- Carries four vacuum cups in a row under a fast picking robot. Its mass comes off the payload.
- Datum: the centre of the post that holds it. The post's end is flat and Ø22, with four flats 20 mm across on its sides, two M4 threads at x ±5.5 and two Ø3 dowels at y ±6, which stand out 5 mm.
- Cups hang on stems at x ±28.5 and ±85.5. Each stem has a Ø14 shoulder, then a 2 mm undercut and 8 mm of M8 thread, and takes its air hose from the bar's other side.
- Each cup pulls with up to 16 N.
- The robot turns the bar at up to 1,200°/s, and it is washed daily.
- 300 a year.

A straight bar of 190 × 18 × 10 mm does the job. It reaches 9.5 mm past the outer stems, and its 10 mm depth holds the whole M8 thread.

The most stressed section is at the post's screws, where the sunk holes leave a section modulus of about 180 mm³. Two cups bend it with 16 × (80 + 23) = 1,650 N mm, which gives 9 MPa. Aluminium is ample, and the bar weighs about 85 g.

It is milled from 6061 flat bar and anodised against washing. The stem holes are tapped right through, so the hoses join from behind. The two M4 heads are sunk 4 mm, flush with the cup side. Reamed holes take the dowels, which set the row's angle.

CAD program (CadQuery, mm):

```python
"""Suction bar. Heights run from the robot's flange toward the cups; the post's end, on which the bar sits, is at z = 47."""

import cadquery as cq

CLEARANCE = {3: 3.4, 4: 4.5, 5: 5.5, 6: 6.6, 8: 9, 10: 11, 12: 13}
CAP_HEAD = {3: 5.5, 4: 7, 5: 8.5, 6: 10, 12: 18}  # ISO 4762
POST_LENGTH = 47
BAR = (190, 18, 10)
CUP_PITCH = 57
CUPS = [(k - 1.5) * CUP_PITCH for k in range(4)]

result = (
    cq.Workplane("XY", origin=(0, 0, POST_LENGTH))
    .box(*BAR, centered=(True, True, False))
    .edges("|Z")
    .fillet(3)
    .faces(">Z")
    .workplane()
    .polarArray(11 / 2, 0, 360, 2)
    .cboreHole(CLEARANCE[4], CAP_HEAD[4] + 1, 4)
    .pushPoints([(x, 0) for x in CUPS])
    .hole(8)
    .polarArray(12 / 2, 90, 360, 2)
    .hole(3)
)
```
